The drive drum of a belt conveyor is a steel shell round a shaft. One piece at each end has to join the two, keep them concentric and pass on the torque.

- Shaft: seat 26.04 mm js6. At the front, a 30 mm collar begins 50 mm from the drum's middle; at the rear it begins at 49 mm.
- Shell: seat 74 mm H7, from 50 to 65 mm from the middle. At 50 mm it steps down to a 70 mm bore.
- Position: inner face at 50 mm, nothing past the shell's end.
- Bearing: its inner ring begins at 72 mm.
- Load: 600 N across the axis and 15 N m round it, at 107 rpm. The drum is never taken apart.
- Quantity: 200 a year, the same piece at both ends.

As the drum stays together for life, press fits do the whole job, with no key or screw, and no weld that could pull the shell out of true. The piece is a plain ring, turned from S235.

The bore is 26 mm H7. At the slackest tolerances 0.012 mm of interference is left on the shaft, which gives a pressure of about 44 MPa. With a friction of 0.12 on 1,060 mm² at a radius of 13 mm, one disc holds 44 × 0.12 × 1,060 × 13 = 73,000 N mm, or 73 N m. The drive gives 15.

The outside is 74.08 mm h6, so at least 0.03 mm of interference is left in the shell.

A thickness of 14 mm nearly fills the 15 mm seat and stays 1 mm inside the shell's end. The outer edges taper by 0.5 mm over 1.5 mm to start straight in the shell. Both faces are alike, so the disc cannot be fitted the wrong way round. It is zinc plated with the fits masked.

The model, in CadQuery:

```python
"""Drum disc. z runs along the shaft, from the middle of the disc's thickness, which lies 57 mm from the drum's middle."""

import cadquery as cq

EDGE = 0.5
SHELL_SEAT = 74
DISC_T = 14
DISC_BORE = 26
HUB_TIGHT = 0.08
HUB_LEAD = 1.5


def other_end(points):
    return [(r, -z) for r, z in points]


def both_ends(*points):
    """A half section that is the same on both sides of z = 0."""
    return cq.Workplane("XZ").polyline([*points, *reversed(other_end(points))]).close()


def mouth(d, z):
    """The chamfered upper end of a bore."""
    return [(d / 2 + EDGE, z), (d / 2, z - EDGE)]


def lead_in(d, z):
    """The upper end of a round that is pressed into a bore."""
    return [(d / 2 - EDGE, z), (d / 2, z - HUB_LEAD)]


HUB_D = SHELL_SEAT + HUB_TIGHT
DISC_INSIDE, DISC_OUTSIDE = mouth(DISC_BORE, DISC_T / 2), lead_in(HUB_D, DISC_T / 2)


def make_drum_disc():
    """Pressed onto the shaft and into the shell, so the drum runs as true as it was turned; at their slackest two discs pass 146 N m."""
    return both_ends(*reversed(DISC_INSIDE), *DISC_OUTSIDE).revolve(360, (0, 0, 0), (0, 1, 0))


result = make_drum_disc()
```
